The lifting screw of a lab jack hangs from this fixed plate, which also guides the moving table's shafts. From the screw's axis, in mm: ball bushes (28 body, 37 square flange on top, four M4 on a 38 circle) sit at (0, -38) and (±40, 26). Three shafts carry the plate from below at (±30, -70) and (0, 70); their supports, 8 thick, take M5 × 20 screws at ±20 in x. The screw's bearing is 35 across and 15.9 wide, held from below by a cap with four M4 screws on a 46 circle; its 25 mm lock nut is tightened from above. Switch brackets above and below share M3 positions (31, -46) and (41, -46), each screw reaching 6 in. A 2.9 mm cable passes at (37, -29). The screw pulls down with 340 N, or 7.1 kN in a jam. Yearly need: 300.

The bush flanges at x = ±40 reach 58.5 mm out and the shafts stand 70 mm from the axis, so the plate is 120 × 180 mm, milled from 6061.

Its thickness of 15 mm is checked in the jam. The single shaft at y = 70 takes half the pull, 3.55 kN. At the weakest line, y = 16, bores and threads leave 59 mm of width: 3,550 × 54 / (59 × 15² / 6) = 87 MPa, which 6061-T6 stands.

The bearing seat is 35 mm, bored 12 mm deep from below. A 29 mm hole runs on through the last 3 mm, leaving a shoulder for the outer ring and room for the lock nut. The cap's threads are 11 mm deep and stay blind.

The two M3 holes are tapped right through, so one pair serves both brackets, with 3 mm left between the screw ends. The cable gets a 7 mm hole. Anodising comes last, with the seats masked.

The model, in build123d:

```python
"""Upper plate."""

import math
from build123d import *

PLATE_W, PLATE_L, PLATE_T = 120, 180, 15
CORNER, EDGE = 1.5, 0.5  # chamfers of upright corners and of edges
FIXED = [(-30, -70, 0), (30, -70, 0), (0, 70, 180)]  # shafts: x, y, and the turn of their supports
MOVING = [(0, -38, 0), (40, 26, 90), (-40, 26, -90)]  # the third mirrors the second
CABLE_AT = (37, -29)
CABLE_HOLE = 7
SUPPORT_PITCH = 40
BUSH_D = 28
BUSH_PCD = 38
BEARING_D = 35
SEAT_H, SEAT_THROUGH = 12, 29  # bored from below
CAP_PCD = 46
CAP_THREAD = 11
BRACKET_X = 36
BRACKET_Y = -32
FOOT_HOLES = 10
FOOT_HOLE_Y = 14
LOW = (Align.CENTER, Align.CENTER, Align.MIN)


def grid(dx, dy):
    return [(i * dx / 2, j * dy / 2) for i, j in ((1, 1), (-1, 1), (-1, -1), (1, -1))]


def four(pcd):
    """Four holes at 45 degrees on a bolt circle."""
    return grid(pcd / math.sqrt(2), pcd / math.sqrt(2))


def centres(shafts):
    return [(x, y) for x, y, _ in shafts]


def support_holes(shafts):
    return [(x + s * math.cos(math.radians(a)), y + s * math.sin(math.radians(a))) for x, y, a in shafts for s in (-SUPPORT_PITCH / 2, SUPPORT_PITCH / 2)]


def bush_holes(shafts):
    return [(x + u, y + v) for x, y, _ in shafts for u, v in four(BUSH_PCD)]


FOOT_AT = [(s * FOOT_HOLES / 2, FOOT_HOLE_Y) for s in (-1, 1)]
BRACKET_HOLES = [(BRACKET_X + x, BRACKET_Y - y) for x, y in FOOT_AT]


def block(width, length, height, corner=CORNER):
    """A block with chamfered corners and edges."""
    with BuildPart() as blank:
        Box(width, length, height, align=LOW)
        chamfer(blank.edges().filter_by(Axis.Z), corner)
        chamfer(blank.edges().filter_by(Plane.XY), EDGE)
    return blank.part


with BuildPart() as plate:
    add(block(PLATE_W, PLATE_L, PLATE_T))
    for places, d in ((centres(MOVING), BUSH_D), (bush_holes(MOVING), 4), (support_holes(FIXED), 5), (BRACKET_HOLES, 3), ([CABLE_AT], CABLE_HOLE)):
        with Locations(*places):
            Hole(d / 2)
    with Locations(Rot(180, 0, 0)):  # bearing seat and the threads for its cap
        CounterBoreHole(SEAT_THROUGH / 2, BEARING_D / 2, SEAT_H)
        with Locations(*four(CAP_PCD)):
            Hole(4 / 2, CAP_THREAD)

result = plate.part
```
